Two swinging links hold a wafer retainer inside a pod, and this part carries them on the pod's back wall. Heights are from the pod's foot, and y from its centre. The links' 4 mm journals turn at y = 118.5, at heights of 75 and 171 mm, and are bare from x = ±66.7 to ±76. Both ends of the links' swing need a flat stop 3 mm behind the journals. The wall's inner face is at y = 126.8 by the lower journals and 125.5 by the upper. Two roof bosses at x = ±72.5, y = 110 offer M5 threads at 234 mm, on faces that slope 0.8 degrees. Between them an 80 mm long rib hangs from the roof down to 237 mm, its rear face at y = 121.1; the part's top edge stands in the slot between this rib and the wall, which is at y = 124.6 there. The wafers push back with about 9 N. It must be clean and washable at 60 °C, and let people see in. 5,000 a year.

The load is small but the part is tall, so it is an open frame of 2.5 mm clear PC, with two side rails, a crossbar and a top. Its front face at y = 121.5 is the links' stop.

Four lugs on the rails hold the journals in 4.3 mm bores with 3.4 mm mouths. The journals snap in from the front, and slits free the jaws so that they can spread. Slides in the injection mould form these seats.

Two ears at the top reach forward to the roof's screws. Their upper faces slope 0.5 degrees and the bosses 0.8, so tightening leans the frame back by 0.3 degrees. Over the 166 mm down to the lowest of four stand-off pins that is 0.9 mm, which springs the pins against the wall. The wafers' push then goes straight into the wall beside each pivot.

CAD program (build123d, mm):

```python
"""Retainer frame. Lying on its back: y is the pod's height, and z = 0 the face toward the wafers."""

from math import radians, tan
from build123d import *

DRAFT, FINE_DRAFT = 1, 0.6
PLAY = 0.3  # between moulded pieces that run
RIB = 2
WALL = 3.5
DOME_DRAFT = 0.75
FLANGE_Z = 19.5
BODY_Y = 131
PANEL_X = 72.5
EAVE_BOSS_Z = 234
FRAME_BOSS_Y = 110
FRAME_Y, FRAME_T, EAR_T = 121.5, 2.5, 2.8
EAR_DRAFT = 0.5
RAIL_IN, RAIL_OUT, LUG_T = 62, 71, 4
CROSSBAR_FROM, CROSSBAR_TO, BRACE, FRAME_KNEE, FRAME_NECK_X = 104, 122, (6, 12), 205, 55
FRAME_TAB = [(49, 196), (54, 176), (54, 157), (45, 157), (45, 176), (37, 190), (37, FRAME_KNEE)]
PIVOT_Y = 118.5
PIVOT_Z = 75
LINK_PITCH = 96
JOURNAL_D = 4
LUG_JAW_T = 1.3
BARB, JAW_REACH, SLIT_W = 0.3, 1.4, 1
FRAME_SCREW_D = 5
CUT = Mode.SUBTRACT


def drafted(sketch, start, end, draft=DRAFT, mode=Mode.ADD):
    """Extrudes a sketch from height start to height end, up or down, narrowing as it goes."""
    solids = [Solid.extrude_taper(face, (0, 0, abs(end - start)), draft) for face in sketch.faces()]
    add([Pos(0, 0, start) * (s if end > start else s.mirror(Plane.XY)) for s in solids], mode=mode)


def block(length, width, start, end, radius=0, draft=DRAFT, mode=Mode.ADD):
    """A drafted pad, rib or pocket."""
    with BuildSketch(mode=Mode.PRIVATE) as plan:
        RectangleRounded(length, width, radius) if radius else Rectangle(length, width)
    drafted(plan.sketch, start, end, draft, mode)


def boss(d, start, end, draft=DRAFT, mode=Mode.ADD):
    """A drafted boss or recess."""
    height, plane = abs(end - start), Plane((0, 0, start), z_dir=(0, 0, end - start))
    add(Solid.make_cone(d / 2, d / 2 - height * tan(radians(draft)), height, plane), mode=mode)


def pin(d, start, end, mode=Mode.ADD):
    """A straight pin or pin hole."""
    add(Solid.make_cylinder(d / 2, abs(end - start), Plane.XY.offset(min(start, end))), mode=mode)


def snap_seat(d, mouth, depth):
    """The section of a seat that a journal snaps into: bore, narrow mouth toward +z or -z, lead-in, and two slits that free the jaws down to the plate at depth."""
    bore, gap, lip = (d + PLAY) / 2, d / 2 - BARB, d / 2 + JAW_REACH + 0.2
    with BuildSketch(Plane.YZ, mode=Mode.PRIVATE) as seat:
        Circle(bore)
        with Locations(Rot(0, 0, 90 - 90 * mouth)):
            Polygon((gap, 0), (gap, d / 2 - 0.3), (gap + 0.8, lip), (-gap - 0.8, lip), (-gap, d / 2 - 0.3), (-gap, 0), align=None)
            with GridLocations(2 * bore - SLIT_W, 0, 2, 1):
                Rectangle(SLIT_W, depth, align=(Align.CENTER, Align.MAX))
    return seat.sketch


def wall_inside(z):
    """Where the inside of the far wall is at height z."""
    return BODY_Y - WALL - (z - FLANGE_Z) * tan(radians(DOME_DRAFT))


foot, knee, neck, top = PIVOT_Z - 11, FRAME_KNEE, FRAME_NECK_X, EAVE_BOSS_Z + 7
ear_z, pivot = FRAME_Y - FRAME_BOSS_Y, FRAME_Y - PIVOT_Y
half = [(0, CROSSBAR_FROM), (RAIL_IN - BRACE[0], CROSSBAR_FROM), (RAIL_IN, CROSSBAR_FROM - BRACE[1]), (RAIL_IN, foot), (RAIL_OUT, foot),
        (RAIL_OUT, knee), (neck + 8, knee + 8), (neck + 8, EAVE_BOSS_Z), (neck, top), (0, top)]
window = [(0, CROSSBAR_TO), (RAIL_IN - BRACE[0], CROSSBAR_TO), (RAIL_IN, CROSSBAR_TO + BRACE[1]), (RAIL_IN, FRAME_TAB[0][1]), *FRAME_TAB, (0, knee)]
with BuildPart() as frame:
    with BuildSketch():
        Polygon(*half, align=None)
        Polygon(*window, align=None, mode=CUT)
    extrude(amount=-FRAME_T)
    fillet(frame.edges().filter_by(Axis.Z).filter_by(lambda e: 1 < e.center().X < RAIL_IN + 1 and foot < e.center().Y < knee + 1), 2.5)

    # Side flange, and the snap lugs for the links
    for low, high in ((PIVOT_Z + 7, PIVOT_Z + LINK_PITCH - 7), (PIVOT_Z + LINK_PITCH + 7, knee)):
        with Locations((RAIL_OUT - LUG_T / 2, (low + high) / 2)):
            block(RIB, high - low, 0, 4)
    with Locations([(RAIL_OUT - LUG_T / 2, PIVOT_Z + k * LINK_PITCH) for k in (0, 1)]):
        block(LUG_T, JOURNAL_D + PLAY + 2 * LUG_JAW_T, 0, pivot + JOURNAL_D / 2 + JAW_REACH, draft=FINE_DRAFT)
        with Locations((0, 0, pivot)):
            add(extrude(snap_seat(JOURNAL_D, 1, pivot), LUG_T, both=True, mode=Mode.PRIVATE), mode=CUT)

    # Ear that is screwed to the roof boss
    with Locations(((neck + PANEL_X + 6) / 2, EAVE_BOSS_Z - EAR_T / 2)):
        Box(PANEL_X + 6 - neck, EAR_T, FRAME_T, align=(Align.CENTER, Align.CENTER, Align.MAX))
        block(PANEL_X + 6 - neck, EAR_T, 0, ear_z + 6, draft=EAR_DRAFT)
    with Locations(Location((PANEL_X, EAVE_BOSS_Z, ear_z), (90, 0, 0))):
        pin(FRAME_SCREW_D + 0.4, -1, EAR_T + 1, CUT)

    # Stand-off pins beside both pivots pass the wafers' push to the wall
    for height in (foot + 4, foot + 4 + LINK_PITCH):
        with Locations(((RAIL_IN + RAIL_OUT) / 2, height)):
            boss(3, -FRAME_T, FRAME_Y - wall_inside(height), 5)
    mirror(about=Plane.YZ)
    with Locations((0, (CROSSBAR_FROM + CROSSBAR_TO) / 2)):
        block(2 * RAIL_OUT - LUG_T, 1.5, 0, 3)

result = frame.part
```
